- A load cell under a drone's spray tank needs a level seat on a frame rail that slopes.
- Datum: centre of the cell's underside. x to the tail, +y inboard, z up.
- Cell: foot 56 x 22 mm, level, with two screw holes at x ±22.
- Rail: 30 mm wide, its centre line at y -7. The top is 24.6 mm below the datum and falls 11.5° to the tail. Two M4 threads in it, square to its face, at x -8.5 and x +7.
- Load: 90 N straight down at rest, 180 N in a sharp climb.
- The cell goes on after this piece and may cover its screws.
- Spray, washing, 0 to 40 °C.
- 1,200 a year.

If the cell followed the rail it would lean 11.5 degrees, read 2 % low and feel a side force, so the slope is taken up here, in a wedge-shaped box.

I mould it in glass-filled nylon, open at the top. The rail's screws then go in from above through a 3 mm sloping floor, and the cell goes on afterwards. It doesn't quite close the box: its foot ends at y -11 and the opening at y -15.8, so a slit 4.8 mm wide stays open along the outboard side. Spray and washing water get in there, and in a box without a drain they would stand at the tail end of the floor, up to 26 mm deep. So the tail wall has a notch 5 mm wide, centred on y -10, from the foot up to z -21.5, which leaves 5 mm open above the floor and lets the water out onto the rail. The foot's half of the mould forms it without a slide. Only a drop stays behind, in the 2.4 mm gap between the tail pillar and the inboard wall, and it can dry there. Two pillars inside, with 3.6 mm pilot holes, take 4.2 mm tapping screws for the cell. They run down to the floor, so the load goes straight into the rail; 180 N is very little for them.

The box is about 55 x 28 mm, within a millimetre or so of the length of the cell's foot, and wide enough to span from the cell to the rail's centre, which lies 7 mm further out. The walls are about 2.5 mm at the top and thicken downwards with the draft. The mould parts along the sloping foot, so the level seat and the slope come out of one tool with no machining.

The model, in CadQuery:

```python
"""Left pedestal."""

import cadquery as cq

DRAFT = 1
BOX_H = 70
RAIL_SLOPE = 11.5
RAIL_Y = 175
RAIL = cq.Location((16, 0, 482), (0, RAIL_SLOPE, 0)) * cq.Location((0, -RAIL_Y, 0))
SUMP_HALF = 148
SHOULDER_REAR = 546
CELL_H, CELL_PITCH = 18, 44
CELL_SCREWS = [(-CELL_PITCH / 2, 0), (CELL_PITCH / 2, 0)]
SHOE_T = 4
SHOE_IN = 20
CELL_Y = SUMP_HALF + SHOE_IN
REAR_CELL = cq.Location((106, -CELL_Y, SHOULDER_REAR - SHOE_T - CELL_H))
PEDESTAL_SCREWS = [RAIL * cq.Location((x, 0, BOX_H / 2 + 3)) for x in (76, 92)]


def oblong(w, h, r):
    return cq.Sketch().rect(w, h).vertices().fillet(r)


def make_left_pedestal():
    """Stands on the sloping rail and gives the cell a level seat."""
    local = REAR_CELL.inverse
    seat = cq.Plane(local * RAIL * cq.Location((0, 0, BOX_H / 2)))
    shift = CELL_Y - RAIL_Y
    mid_y = (shift - 2) / 2

    body = (
        cq.Workplane("XY", origin=(0, mid_y, -40))
        .placeSketch(oblong(56, 22 - shift, 4))
        .extrude(40, taper=DRAFT)
        .cut(cq.Workplane(seat).rect(300, 100).extrude(-60))
    )

    cavity = (
        cq.Workplane("XY", origin=(0, mid_y, 0))
        .placeSketch(oblong(49.6, 15.6 - shift, 2))
        .extrude(-40, taper=0.6)
        .cut(cq.Workplane(seat).workplane(offset=3).rect(300, 100).extrude(-60))
    )
    for x, y in CELL_SCREWS:
        boss = (
            cq.Workplane("XY", origin=(x * 1.15, y, -36))
            .placeSketch(oblong(15, 8.4, 3))
            .extrude(36, taper=0.6)
        )
        cavity = cavity.cut(boss)
    body = body.cut(cavity)

    # notch that drains the floor's low end
    notch = (
        cq.Workplane("XY", origin=(27, shift - 3, -32))
        .rect(6, 5)
        .extrude(10.5, taper=DRAFT)
    )
    body = body.cut(notch)

    for x, y in CELL_SCREWS:
        body = body.cut(
            cq.Workplane("XY", origin=(x, y, 0)).circle(3.6 / 2).extrude(-40, taper=0.55)
        )
    for s in PEDESTAL_SCREWS:
        centre = (local * s * cq.Location((0, 0, -1.5))).toTuple()[0]
        body = body.cut(
            cq.Workplane("XY", origin=centre).circle(5.2 / 2).extrude(3, both=True)
        )
    return body


result = make_left_pedestal()
```
